This half of a mains box, 102 x 72 x 86 mm high, hangs under a plate where saline gets spilled. The other half, a U-shaped cover 68.8 mm wide, closes bottom and sides. From the top's centre, z up:
- Plate: two M4 screws from above, (-28, ±12.5).
- Circuit board: four M3 standoffs, 48 x 50 pitch round (-18, 0). Earth studs, M4: (36, -2), (20, 6).
- End wall, x 51, flush with the plate's edge: mains inlet 27.5 x 20 at y -14, z -25. Socket 18 round at y 17.5, z -26, M3 screws 13 above and below. Outlet 30 round at y 0, z -63.5, M3 nuts 22.5 to each side.
- Cover screws, 2.9 mm: x ±42, z -43, both sides.
- Plugs push with 50 N. No spill may enter from above.
- 60 a year.

Water comes from above, so the top and both end walls are one folded piece, and no seam faces up except the four corners. Flanges 14 mm deep run down from the top on both sides and lap outside the cover like a roof. Mitred slits let them meet the end walls' flanges; the small gaps at the corners are left for sealant. A spill over the plate's edge runs down the end wall, so inlet, socket and outlet must be bedded in sealant too.

Aluminium 5052-H32, 1.5 mm thick, folds at a 1.5 mm inside radius without cracking and carries the earth bonds. All openings are laser cut in the flat. Holes in the top suit self-clinching nuts, studs and standoffs. The nuts and standoffs must be of the closed kind, or saline runs through them onto mains parts.

A plug pushed into the outlet with 50 N tips the box about its far edge, where the flat top ends 20 mm from the screws: 50 x 63.5 / 20 = 159 N on two M4 screws, which is little. The end walls' flanges take the cover's screws.

CAD program (FreeCAD, mm):

```python
"""Box chassis. Top and both end walls, with mitred flanges that lap over the cover. The top lies on z = 0."""

import math
import FreeCAD as App
import Part
from FreeCAD import Vector

X, Y, Z = Vector(1, 0, 0), Vector(0, 1, 0), Vector(0, 0, 1)
CLEAR = {2: 2.4, 3: 3.4, 4: 4.5, 5: 5.5}
BOX_L, BOX_W, BOX_H, BOX_T, BOX_R, BOX_FLANGE = 102, 72, 86, 1.5, 1.5, 14
BOX_SCREW_IN = 9
BOX_HANGERS = [(-28, -12.5), (-28, 12.5)]
INLET_AT = (-14, -25)
INLET_CUT = (27.5, 20)
SOCKET_AT, SOCKET_D, SOCKET_SCREWS = (17.5, -26), 18, 26
OUTLET_AT, OUTLET_D, OUTLET_SCREWS = (0, -63.5), 30, 45
CLINCH = {3: (4.2, 6.3, 1.5), 4: (5.4, 7.9, 2)}  # shank, body, high
EARTH_TOP = [(36, -2), (20, 6)]
BOARD_X = -18
BOARD_HOLES = (48, 50)


def grid(x_pitch, y_pitch, nx=2, ny=2):
    return [((i - (nx - 1) / 2) * x_pitch, (j - (ny - 1) / 2) * y_pitch) for i in range(nx) for j in range(ny)]


def plain(d, depth, point, axis=Z):
    """A hole's cylinder, down from a point of a face that looks along axis."""
    return Part.makeCylinder(d / 2, depth, point, axis * -1)


def channel(width, depth, origin, across, out):
    """A U of sheet, open away from out, with the outside of its web on origin."""
    def p(x, y):
        return origin + across * x + out * y

    def line(a, b):
        return Part.LineSegment(p(*a), p(*b)).toShape()

    def bend(a, b, side, r):
        middle = (side * (c + r * math.sqrt(0.5)), -BEND + r * math.sqrt(0.5))
        return Part.Arc(p(*a), p(*middle), p(*b)).toShape()

    w = width / 2
    c, i = w - BEND, w - BOX_T
    return Part.Face(Part.Wire([
        line((-w, -depth), (-w, -BEND)),
        bend((-w, -BEND), (-c, 0), -1, BEND),
        line((-c, 0), (c, 0)),
        bend((c, 0), (w, -BEND), 1, BEND),
        line((w, -BEND), (w, -depth)),
        line((w, -depth), (i, -depth)),
        line((i, -depth), (i, -BEND)),
        bend((i, -BEND), (c, -BOX_T), 1, BOX_R),
        line((c, -BOX_T), (-c, -BOX_T)),
        bend((-c, -BOX_T), (-i, -BEND), -1, BOX_R),
        line((-i, -BEND), (-i, -depth)),
        line((-i, -depth), (-w, -depth)),
    ]))


BEND = BOX_R + BOX_T
MITRE_GAP = 0.6
RELIEF = BEND + MITRE_GAP
MITRE = [(RELIEF, BEND), (MITRE_GAP + BOX_FLANGE, BOX_FLANGE), (BOX_FLANGE, MITRE_GAP + BOX_FLANGE), (BEND, RELIEF)]  # the slit, in and down from the top's corner
PANEL_HOLES = [(*SOCKET_AT, SOCKET_D + 0.4), (*OUTLET_AT, OUTLET_D + 0.4),
               *[(SOCKET_AT[0], SOCKET_AT[1] + s * SOCKET_SCREWS / 2, CLEAR[3]) for s in (-1, 1)],
               *[(OUTLET_AT[0] + s * OUTLET_SCREWS / 2, OUTLET_AT[1], CLINCH[3][0]) for s in (-1, 1)]]
BOARD_POSTS = [(x + BOARD_X, y) for x, y in grid(*BOARD_HOLES)]
TOP_HOLES = [*[(x, y, CLINCH[4][0]) for x, y in BOX_HANGERS], *[(x, y, CLINCH[3][0]) for x, y in BOARD_POSTS], *[(x, y, 4) for x, y in EARTH_TOP]]
BOX_SCREWS = [(s * (BOX_L / 2 - BOX_SCREW_IN), -BOX_H / 2) for s in (-1, 1)]

half, cut = BOX_L / 2, RELIEF
side = BOX_W / 2 - BEND
chassis = channel(BOX_L, BOX_H, Vector(0, -side, 0), X, Z).extrude(Y * (2 * side))
flanges = [channel(BOX_W, BOX_FLANGE, Vector(cut - half, 0, 0), Y, Z).extrude(X * (2 * (half - cut)))]
for s in (-1, 1):
    flanges.append(channel(BOX_W, BOX_FLANGE, Vector(s * half, 0, -cut), Y, X * s).extrude(Z * (cut - BOX_H)))
chassis = chassis.multiFuse(flanges).removeSplitter()

cuts = []
for s in (-1, 1):
    slit = [Vector(s * (half - x), -BOX_W, -z) for x, z in MITRE]
    cuts.append(Part.Face(Part.makePolygon(slit + slit[:1])).extrude(Y * (2 * BOX_W)))
for x, y, d in TOP_HOLES:
    cuts.append(plain(d, BOX_T, Vector(x, y, 0)))
for y, z, d in PANEL_HOLES:
    cuts.append(plain(d, BOX_T, Vector(half, y, z), X))
inlet = Part.makeBox(BOX_T, *INLET_CUT, Vector(half - BOX_T, INLET_AT[0] - INLET_CUT[0] / 2, INLET_AT[1] - INLET_CUT[1] / 2))
cuts.append(inlet.makeFillet(1, [e for e in inlet.Edges if abs(e.Length - BOX_T) < 1e-6]))
for x, z in BOX_SCREWS:
    cuts.append(plain(CLEAR[3], BOX_W, Vector(x, BOX_W / 2, z), Y))
for tool in cuts:
    chassis = chassis.cut(tool)

result = chassis.removeSplitter()
Part.show(result)
```
